Inside a micro servo the second reduction lies right on the gear deck. It is a wheel with its pinion, turning on a fixed steel pin of 0.86 mm. Heights are from the deck.

- Deck: flat round the pin but for a ring groove, 0.7 wide and 0.35 deep, at 1.7 mm radius.
- Input pinion: 14 teeth, module 0.15, 20°, shift +0.7, tip 2.59 mm, centres 4.15 mm, height 0.16 to 1.12. Reduction 41:14.
- Output wheel: 38 teeth, module 0.16, 25°, shift -0.38, tip 6.3 mm, centres 4.0 mm, height 1.12 to 1.92. Reduction 38:12.
- The next gear on the pin starts at 1.98.
- A fixed 1.5 mm collar stands 4.0 mm from the pin, up to 0.96; the walls leave 6.5 mm across.
- The input gear's own wheel leaves 1.25 mm of radius round the pin above 1.12.
- Stall torque 4 mN·m; about 3,000 rpm; greased.
- Make 300,000 a year, ready to fit from the tool.

The collar and the walls both stop this wheel at a radius of 3.25 mm, so I take 6.3 mm over the tips. Getting 41 teeth into that at module 0.15 needs a negative profile shift. I take 0.83, which the input pinion's +0.7 nearly balances.

The wheel is 0.8 mm thick. Above it the 12-tooth pinion, 2.31 mm over its tips, clears the neighbouring wheel by 0.1 mm. Its root leaves 0.35 mm of plastic round the 0.9 mm bore, which runs on the pin with 0.04 mm of play.

I mould it in acetal, which needs little grease on steel. The gates stand on the back of the wheel over the deck's ring groove, so their stubs run free and nobody has to trim them. A 1.5 mm hub, 0.1 mm tall, is the only part that touches the deck.

The model, in CadQuery:

```python
"""Gear 2. Z runs up from the underside of its hub, which stands 0.06 above the deck."""

import math
import cadquery as cq


class Teeth:
    def __init__(self, count, shift, tip_d):
        self.count = count
        self.shift = shift
        self.tip_d = tip_d


class Stage:
    def __init__(self, module, pressure_angle, centres, pinion, wheel):
        self.module = module
        self.pressure_angle = pressure_angle
        self.centres = centres
        self.pinion = pinion
        self.wheel = wheel


END_PLAY = 0.06  # at each of the three thrust faces on a shaft
LEAD_IN = 0.1
POINT = 0.15
CENTRES = 4.0
PIN_CENTRES = 4.15
ROOT_ROOM = 0.05
SECOND = Stage(0.15, 20, PIN_CENTRES, Teeth(14, 0.7, 2.59), Teeth(41, -0.83, 6.3))
MEDIUM = Stage(0.16, 25, CENTRES, Teeth(12, 0.16, 2.31), Teeth(38, -0.38, 6.3))
ROOT_FILLET = 0.4  # its height, in modules
BORE_D = 0.9
HUB_D = 1.5
HUB_H = 0.1
GEAR_2_FACE = 0.8
GEAR_3_FACE = 0.8
STEP = END_PLAY + HUB_H  # from one wheel to the next above it


def polar(radius, angle):
    return radius * math.cos(angle), radius * math.sin(angle)


def toothed(stage, teeth, mate, phase):
    """Involute outline, deep enough for the mate's tips; phase is the place of the first tooth, in pitches from the X axis."""
    alpha, pitch = math.radians(stage.pressure_angle), 2 * math.pi / teeth.count
    base = stage.module * teeth.count / 2 * math.cos(alpha)
    tip, root = teeth.tip_d / 2, stage.centres - mate.tip_d / 2 - ROOT_ROOM

    def half(radius):
        roll = math.acos(min(base / radius, 1))
        return (math.pi / 2 + 2 * teeth.shift * math.tan(alpha)) / teeth.count + math.tan(alpha) - alpha - math.tan(roll) + roll

    start = max(base, root + ROOT_FILLET * stage.module)
    radii = [start + (tip - start) * (k / 4) ** 1.5 for k in range(5)]
    flank = [(r, half(r)) for r in radii]
    fillet = [(start, half(start)), (root, half(start)), (root, pitch / 2)]
    outline = cq.Workplane("XY")
    for k in range(teeth.count):
        at = (k + phase) * pitch
        outline = (
            outline.bezier([polar(r, at - a) for r, a in reversed(fillet)])
            .spline([polar(r, at - a) for r, a in flank])
            .threePointArc(polar(tip, at), polar(tip, at + half(tip)))
            .spline([polar(r, at + a) for r, a in reversed(flank)])
            .bezier([polar(r, at + a) for r, a in fillet])
        )
    return outline.close()


def pinion_outline(stage):
    return toothed(stage, stage.pinion, stage.wheel, 0)


def wheel_outline(stage):
    return toothed(stage, stage.wheel, stage.pinion, 0.5)


def pinion_teeth(stage, face):
    """Chamfered at their free end, so that they slide into mesh."""
    tip = stage.pinion.tip_d / 2 - POINT
    cone = cq.Workplane(obj=cq.Solid.makeCone(tip + face, tip, face))
    return pinion_outline(stage).extrude(face).intersect(cone)


wheel = SECOND
face = GEAR_2_FACE
pinion = MEDIUM
pinion_face = STEP + GEAR_3_FACE

teeth = pinion_teeth(pinion, pinion_face)
gear = (
    cq.Workplane("XY")
    .circle(HUB_D / 2)
    .extrude(HUB_H)
    .union(wheel_outline(wheel).extrude(face).translate((0, 0, HUB_H)))
    .union(teeth.translate((0, 0, HUB_H + face)))
    .faces("<Z")
    .workplane(origin=(0, 0, 0))
    .cskHole(BORE_D, BORE_D + 2 * LEAD_IN, 90)
)

result = gear
```
